Two rockers that drive a mower's knives hang side by side on this fixed shaft. Measured along it from the middle, each rocker's hub, 40 mm wide, lies between 16.8 and 56.8 mm, one on either side. Each hub runs on two drawn-cup needle bearings for a 25 mm shaft, without inner rings, and between thrust washers 1 mm thick with a 25 mm bore. Two bearing stands, 22 mm thick with 20 mm bores, have their inner faces at ±58 mm; the shaft must also hold them at that distance. The rockers swing up to 6 degrees either way at 1,200 double strokes a minute. If a knife jams, one rocker presses on the shaft with 3.1 kN. Grease is supplied through the hubs. 100 are needed a year.

The needles run directly on the shaft, so it needs hard, ground races over a tough core. I turn it from 16MnCr5, case harden the two journals and grind them to 24.98 mm.

A 34 mm collar, 31.2 mm long, separates the rockers. From it to each stand is 42.4 mm: one hub, two washers and 0.4 mm of play.

The ends step down to 20 mm in the stands' bores. The steps are shoulders at ±58 mm, and an M8 thread in each end draws the stand against its shoulder, so tightening can't pinch the rockers. The ends stop 0.5 mm inside the stands for that reason.

A jam bends the shaft between the stands' middles, 138 mm apart, with 3.1 kN × 32 × 106 / 138 = 76 Nm, or 50 MPa at the journal.

The model, in build123d:

```python
"""Rocker shaft. Its screws draw the stands against its shoulders, and so the rockers keep their play."""

from build123d import *

ROCKER_T = 40
ROCKER_SHAFT_D = 25
ROCKER_SHAFT_END = 20
THRUST_T = 1
THRUST_PLAY = 0.1
STAND_IN = 58
STAND_OUT = 80
ROCKER_AT = STAND_IN - THRUST_T - 2 * THRUST_PLAY - ROCKER_T
Z = Vector(0, 0, 1)


def outline(plane, points, corner=fillet):
    """A closed sketch; a point's third size rounds or chamfers that corner."""
    with BuildSketch(plane) as sketch:
        Polygon(*[p[:2] for p in points], align=None)
        for u, v, size in (p for p in points if len(p) > 2):
            corner(sketch.vertices().sort_by_distance((u, v, 0))[0], size)
    return sketch.sketch


def circles(plane, d, points=((0, 0),)):
    with BuildSketch(plane) as sketch:
        with Locations(*points):
            Circle(d / 2)
    return sketch.sketch


def turn(profile):
    """Revolves (radius, z) points about z; a third size is a chamfer."""
    revolve(outline(Plane.XZ, profile, chamfer), Axis.Z)


def cut(sketch, depth=None):
    """Cuts a sketch into the piece, against its plane's direction, or right through."""
    extrude(sketch, amount=-depth if depth else 4000, both=not depth, mode=Mode.SUBTRACT)


def tapped(plane, d, points, depth, pitch=None):
    """Blind threads, with the core hole three pitches deeper."""
    pitch = pitch or PITCHES[d]
    cut(circles(plane, d, points), depth)
    cut(circles(plane, d - pitch, points), depth + 3 * pitch)


PITCHES = {3: 0.5, 4: 0.7, 5: 0.8, 6: 1, 8: 1.25, 10: 1.5, 12: 1.75, 14: 2, 16: 2, 20: 2.5}
ROCKER_COLLAR, ROCKER_JOURNAL = ROCKER_AT - THRUST_T - 2 * THRUST_PLAY, ROCKER_SHAFT_D - 0.02  # ground to f5, so that the pressed cups keep their play

r, end = ROCKER_JOURNAL / 2, ROCKER_SHAFT_END / 2 - 0.01
half = [(17, ROCKER_COLLAR, 0.5), (r, ROCKER_COLLAR), (r, STAND_IN, 0.5), (end, STAND_IN), (end, STAND_OUT - 0.5, 1), (0, STAND_OUT - 0.5)]
with BuildPart() as part:
    turn([*((u, -z, *more) for u, z, *more in reversed(half)), *half])
    for hand in (1, -1):
        tapped(Plane((0, 0, hand * (STAND_OUT - 0.5)), z_dir=Z * hand), 8, [(0, 0)], 15)

result = part.part
```
